Five identical 60:1 spur gearboxes drive a cleaning robot's wheels, mops and side brush, and each needs its open side closed and its shafts held there. With the output axis as origin and the joint with the case as z = 0, the case's outline wraps a 23 mm radius at the origin and a 14 mm radius at x 54; the output gear turns in a flanged bush of 11 mm diameter and 3 mm length, and two fixed 2 mm pins stand at x 24 and 42. The gear on the first pin has a moulding gate scar 4.5 mm from its axis on the face towards this part; that face stands 0.6 mm from the joint, and needs 0.2 mm of play towards it; the case's far plate has 2.6 mm holes at (8, ±25.2) and (70.8, 0), its inner face at z 10. A wheel puts up to 40 N on the bush, among dust and hair; 250,000 are needed a year.

A quarter of a million a year, with bearing seats that must line up with the case, calls for injection moulding. ABS shrinks little and evenly, and the bush does the rubbing: 40 N on 11 × 3 mm is only 1.2 MPa in its seat.

The plate is 2 mm thick and follows the case's outline. Round the bush, a 15 mm boss stands 1 mm proud on the outside, so that the bush is held over its full 3 mm. Its hole is 0.05 mm under size for a press fit, while the pin holes are 0.06 mm over, so the cover slips onto pins already pressed into the case.

A 5 mm boss, 0.4 mm high, surrounds the pin at x 24. The gear bears on it near its axis with 0.2 mm of play, and its gate scar runs clear. Three lugs carry 10 mm posts that reach the far plate. Screws through that plate bite into their cored 1.8 mm holes and clamp the box without bending it.

The model, in FreeCAD:

```python
"""Gear cover. Here the plate's outer face is z = 0 and the joint with the case is z = 2, so heights are 2 mm more than in the brief."""

import math
import FreeCAD as App
import Part
from FreeCAD import Vector

DRAFT = 0.6
PILOT = {2.2: 1.8, 2.9: 2.4, 3.5: 2.9, 4.2: 3.35}  # cored holes for ST tapping screws
BOSS = {2.2: 5, 2.9: 6.4, 3.5: 7.6}
FINE = 0.5
COARSE = 0.8
PINION_TEETH = 12
FIRST_TEETH, SECOND_TEETH, OUTPUT_TEETH = 36, 60, 48
SECOND_U = COARSE * (OUTPUT_TEETH + PINION_TEETH) / 2
FIRST_U = SECOND_U + FINE * (SECOND_TEETH + PINION_TEETH) / 2
MOTOR_U = FIRST_U + FINE * (FIRST_TEETH + PINION_TEETH) / 2
CASE_H = 14
CASE_WALL = 2
CASE_R = 23
CASE_MOTOR_R = 14
THRUST = 0.4
GEAR_PIN_D = 2
CASE_SCREWS = [(8, -25.2), (8, 25.2), (70.8, 0)]
BUSH_D = 11
BUSH_L = 3


def around(x, y, w, h, r):
    """A plate with rounded corners, centred on x, y."""
    dx, dy = w / 2 - r, h / 2 - r
    return hull((x - dx, y - dy, r), (x + dx, y - dy, r), (x + dx, y + dy, r), (x - dx, y + dy, r))


def polar(r, angle, x, y, z):
    return Vector(x + r * math.cos(math.radians(angle)), y + r * math.sin(math.radians(angle)), z)


def hull(*circles):
    """The plate round circles (x, y, radius), given counterclockwise. It narrows by the draft from the joint to the outer face."""
    inset = CASE_WALL * math.tan(math.radians(DRAFT))
    # directions from the centres to the tangent points of each straight side
    normals = []
    for (x0, y0, r0), (x1, y1, r1) in zip(circles, circles[1:] + circles[:1]):
        side = math.atan2(y1 - y0, x1 - x0)
        normals.append(math.degrees(side - math.acos((r0 - r1) / math.hypot(x1 - x0, y1 - y0))))

    corners, outer, joint = [], [], []
    for i, (x, y, r) in enumerate(circles):
        start, end = normals[i - 1], normals[i]
        corner = Part.makeCone(r - inset, r, CASE_WALL, Vector(x, y, 0), Vector(0, 0, 1), (end - start) % 360)
        corner.rotate(Vector(x, y, 0), Vector(0, 0, 1), start)
        corners.append(corner)
        outer += [polar(r - inset, start, x, y, 0), Vector(x, y, 0), polar(r - inset, end, x, y, 0)]
        joint += [polar(r, start, x, y, CASE_WALL), Vector(x, y, CASE_WALL), polar(r, end, x, y, CASE_WALL)]

    middle = Part.makeLoft([Part.makePolygon(outer + outer[:1]), Part.makePolygon(joint + joint[:1])], True, True)
    return middle.multiFuse(corners).removeSplitter()


def cylinder(d, x, y, a, b):
    return Part.makeCylinder(d / 2, b - a, Vector(x, y, a))


def bosses(body, points, a, b, screw):
    """Screw bosses from the wall at a to their seats at b, cored down toward the wall."""
    height = b - a
    r = BOSS[screw] / 2 + height * 0.01
    top_r = r - height * math.tan(math.radians(DRAFT))
    # Deep moulded holes: they narrow from their mouth at b.
    mouth_r = PILOT[screw] / 2
    core_r = mouth_r - height * math.tan(math.radians(0.5))
    pads = [Part.makeCone(r, top_r, height, Vector(x, y, a)) for x, y in points]
    cores = [Part.makeCone(core_r, mouth_r, height, Vector(x, y, a)) for x, y in points]
    return body.multiFuse(pads).removeSplitter().cut(cores)


def case_outline():
    return hull((0, 0, CASE_R), (MOTOR_U, 0, CASE_MOTOR_R))


def case_lugs():
    return [around(u, v * 0.88, 6, 12, 2.9) if v else around(u - 3, v, 12, 6, 2.9) for u, v in CASE_SCREWS]


def cover_features(outline, lugs, pins):
    body = outline.multiFuse(lugs).removeSplitter()
    body = body.fuse(cylinder(BUSH_D + 4, 0, 0, CASE_WALL - BUSH_L, 0))
    body = body.cut(cylinder(BUSH_D - 0.05, 0, 0, CASE_WALL - BUSH_L, CASE_WALL))
    body = body.fuse(cylinder(5, pins[-1], 0, CASE_WALL, CASE_WALL + THRUST))  # the second gear's thrust boss, which clears its gate
    body = body.removeSplitter()
    return body.cut([cylinder(GEAR_PIN_D + 0.06, u, 0, 0, CASE_WALL + THRUST) for u in pins])


def make_gear_cover():
    body = cover_features(case_outline(), case_lugs(), (FIRST_U, SECOND_U))
    return bosses(body, CASE_SCREWS, CASE_WALL, CASE_H - CASE_WALL, 2.2)


result = make_gear_cover()
Part.show(result)
```
